Between each ball nut of a lift and the aluminium frame it raises we need a seat that passes on the load but not the frame's movement. The frame shifts up to 0.5 mm sideways and tilts by 5 mrad, mostly about the line x that joins the lift's two screws.

Datum: top of the nut's flange, on the screw's axis.
- Screw: 32 mm, passes through.
- Nut flange: 80 mm with flats 62 mm apart, 12 mm thick, with 9 mm holes on a 65 mm circle, four of them on the diagonals.
- Frame: flat seat 12 mm up, in a recess 84 mm across, with a 38 mm hole in the middle and two 10 mm holes at x ±29 mm for whatever keeps it from lifting off.

Load: 5.2 kN normally, 9 kN with the payload off centre. Make 4,000 a year.

A full flat face would force the nut to follow the frame's tilt. The carrier instead touches the frame only on a ridge 10 mm wide and 2 mm high along x, the line about which the frame tips.

Inside the 38 mm hole and the two 10 mm holes there is no contact, which leaves about 260 mm². At 9 kN a flat-topped ridge would press on it with 34 MPa, acceptable for the aluminium frame as long as it lies level. Tilted by 5 mrad, the frame would bear on one edge of such a ridge: a strip little more than 1 mm wide, at some 230 MPa, so that the edge would press into the aluminium. The ridge's top is therefore crowned across its width to a radius of 500 mm, which lowers its edges by 0.025 mm. The pressure then peaks at about 125 MPa, and the contact stays on the ridge at full tilt.

The blank is 15 mm C45, laser cut to the nut flange's own outline; at 80 mm it keeps 2 mm from the recess. A 36 mm bore clears the screw by 2 mm. So slight a crown would be lost in the plate's rolled skin, so the mill takes the top down to 12 mm, in fine passes along x that shape the crown, and lowers both sides to leave the ridge.

Four M8 threads on the diagonals take screws from below through the nut's flange. Two M6 threads on the ridge take shoulder screws. An 8 mm shoulder in the frame's 10 mm hole leaves 1 mm of float each way, twice the expected shift.

The part in FreeCAD (millimetres):

```python
"""Nut carrier."""

import math
import FreeCAD as App
import Part
from FreeCAD import Vector

NUT_FLANGE = (80, 12, 62)
NUT_PCD = 65
NUT_BOLTS = (45, 135, 225, 315)
CARRIER_T = 12
CARRIER_BORE = 36
RIDGE = (10, 2)
CROWN_R = 500                                # of the ridge's top, across its width: the frame rolls on it as it tilts
KEEPER_X = 29


def polar(r, degrees, about=(0, 0)):
    return about[0] + r * math.cos(math.radians(degrees)), about[1] + r * math.sin(math.radians(degrees))


CARRIER_TAPS, KEEPERS = [polar(NUT_PCD / 2, a) for a in NUT_BOLTS], [(s * KEEPER_X, 0) for s in (1, -1)]

# section across the ridge, run along x
x = -NUT_FLANGE[0] / 2 - 1
y_flat, y_ridge = NUT_FLANGE[2] / 2, RIDGE[0] / 2
z_shoulder = CARRIER_T - RIDGE[1]
z_edge = CARRIER_T - CROWN_R + math.sqrt(CROWN_R ** 2 - y_ridge ** 2)
ridge_start, ridge_end = Vector(x, y_ridge, z_edge), Vector(x, -y_ridge, z_edge)
crown = Part.Arc(ridge_start, Vector(x, 0, CARRIER_T), ridge_end).toShape()
sides = Part.makePolygon([
    ridge_end,
    Vector(x, -y_ridge, z_shoulder),
    Vector(x, -y_flat, z_shoulder),
    Vector(x, -y_flat, 0),
    Vector(x, y_flat, 0),
    Vector(x, y_flat, z_shoulder),
    Vector(x, y_ridge, z_shoulder),
    ridge_start,
])
section = Part.Face(Part.Wire([crown] + sides.Edges))
carrier = section.extrude(Vector(NUT_FLANGE[0] + 2, 0, 0))

# the disc's seam lies at +y, where the flats cut it away
disc = Part.makeCylinder(NUT_FLANGE[0] / 2, CARRIER_T + 2, Vector(0, 0, -1))
carrier = carrier.common(disc.rotated(Vector(0, 0, 0), Vector(0, 0, 1), 90))

holes = [Part.makeCylinder(CARRIER_BORE / 2, CARRIER_T + 2, Vector(0, 0, -1))]
for d, places in ((8, CARRIER_TAPS), (6, KEEPERS)):
    for px, py in places:
        holes.append(Part.makeCylinder(d / 2, CARRIER_T + 2, Vector(px, py, -1)))
carrier = carrier.cut(holes)

result = carrier
Part.show(result)
```
